Two square tubes stand upright in the welded frame that carries a scanner's cameras. Their lower ends are shut by the bar they stand on. Their open tops need a cover.

1. The tube is mild steel, 40 × 40 mm outside, with 2 mm walls and 4 mm outside corner radii. It is cut square.
2. Neither the cover nor its joint may stand out past the tube, because a mounting strip lies flat against one side.
3. Hot air must be able to leave the tube while the frame is being made. There is no other way out.
4. It carries no load, but should keep most of the cement dust out.
5. The frame is painted afterwards.
6. Ten a year.

The cover is a flat plate, 38 × 38 × 4 mm. That is 1 mm smaller than the tube on every side, so its edge stands on the middle of the 2 mm wall and leaves a step for the weld inside the tube's outline. The 3 mm corner radii follow the tube's 4 mm corners at the same distance.

A 6 mm hole in the middle lets the air out. Without it, the pressure inside could blow through the last of the weld.

S235 matches the tube. The plate is cut by laser, hole included, since the hole is wider than the plate is thick. It needs no other work before it is welded and painted with the frame.

CAD program (build123d, mm):

```python
"""Upright cap."""

from build123d import *

STRUT = (40, 40, 2, 4)  # tube of the frame's uprights and braces: width, height, wall, corner radius
VENT = 6  # lets the air out of closed weldments
TUBE_CAP_INSET = 2
UPRIGHT_CAP_T = 4
size = (STRUT[0] - TUBE_CAP_INSET, STRUT[1] - TUBE_CAP_INSET, UPRIGHT_CAP_T)
radius = 3
holes = [(0, 0)]
d = VENT

with BuildPart() as plate:
    with BuildSketch():
        RectangleRounded(size[0], size[1], radius) if radius else Rectangle(size[0], size[1])
        if holes:
            with Locations(*holes):
                Circle(d / 2, mode=Mode.SUBTRACT)
    extrude(amount=size[2])

result = plate.part
```
